This is the moving electrode of a studio microphone's capsule.

- It lies on a 40 µm spacer in front of a flat metal plate, and is free to move over a 23 mm circle.
- A brass clamp ring, 34 mm outside, 23 inside and 1 mm thick, lies on its front. The ring is also its electrical contact.
- Eight 1.7 mm screws on a 14.3 mm radius pass through ring, film and spacer.
- The plate carries a steady voltage. To keep from being pulled onto it, the film needs a tension of about 40 N/m, with margin, for years.
- It should follow sound up to the top of hearing, so every gram counts.
- Breath makes it damp and warm at times.
- 20,000 a year.

Light, strong and stable in damp air points to polyester film. At 6 µm it weighs about 8 g/m². I stretch it to 70 N/m, which is 70 / 0.006 mm = 11.7 MPa. That is low for polyester, so it should creep little, and it leaves a wide margin over the 40 N/m needed.

The front is sputtered with gold, which conducts, doesn't tarnish and adds little mass.

A loose disc couldn't be tensioned evenly by eight screws. So a larger piece is stretched on a hoop, and the clamp ring is bonded to its gold side with conductive epoxy. Only then does a laser trim the film to the ring's 34 mm. The ring keeps the tension and makes the contact.

Eight 2 mm holes clear the 1.7 mm screws, so no thread catches and tears the film.

The part in OpenSCAD (millimetres):

```openscad
/* Diaphragm. A larger film is stretched on a hoop to 70 N/m. The clamp ring is bonded to its gold side with conductive epoxy,
and only then is the film trimmed to the ring. The ring keeps the tension; brass and film swell alike with heat. */

$fn = 96;

CAPSULE_D = 34;
FILM_T = 0.006;
CLAMP_SCREWS = 8;
CLAMP_R = 14.3;
CLAMP_HOLE = 2;

linear_extrude(FILM_T)
    difference() {
        circle(d = CAPSULE_D);
        for (i = [0 : CLAMP_SCREWS - 1])
            rotate((i + 0.5) * 360 / CLAMP_SCREWS)
                translate([CLAMP_R, 0])
                    circle(d = CLAMP_HOLE);
    }
```
